- Needed: 60,000 a year, one for each robot vacuum cleaner.
- It seals the joint between a suction duct and the fan under it.
- The fan's eye is a 26 mm hole in a flat top. The duct has a matching 26 mm hole in a flat underside, 38 mm across at that end.
- The two faces are parallel, 2 mm apart.
- The fan turns at 20,000 rpm and stands on rubber mounts. It must stay free to tremble without shaking the duct.
- Pressure across the joint: up to 2000 Pa, lower inside.
- Filtered air. The joint is closed once, from above, and opened only for repair.

A hard joint would carry the fan's vibration into the duct and defeat its mounts, so this is a ring of soft foam, die-cut from sheet.

Its hole is 26 mm, the same as the eye, so no lip stands in the air. The outside is 36 mm. This gives a 5 mm band and stays 1 mm inside the edge of the duct's face, which allows for placing by hand.

A 3 mm sheet fills the 2 mm gap with a third of its thickness to spare. It then presses with roughly 5 kPa, well above the suction's 2 kPa. On the ring's 487 mm² that is about 2.4 N, light enough for the rubber mounts. Adhesive on the duct's side keeps the ring centred while the duct is lowered onto the fan.

CAD program (CadQuery, mm):

```python
"""Fan gasket."""

import cadquery as cq

GASKET_T = 3
FAN_INLET_D = 26

gasket = (
    cq.Workplane("XY")
    .circle((FAN_INLET_D + 10) / 2)
    .circle(FAN_INLET_D / 2)
    .extrude(GASKET_T)
)

result = gasket
```
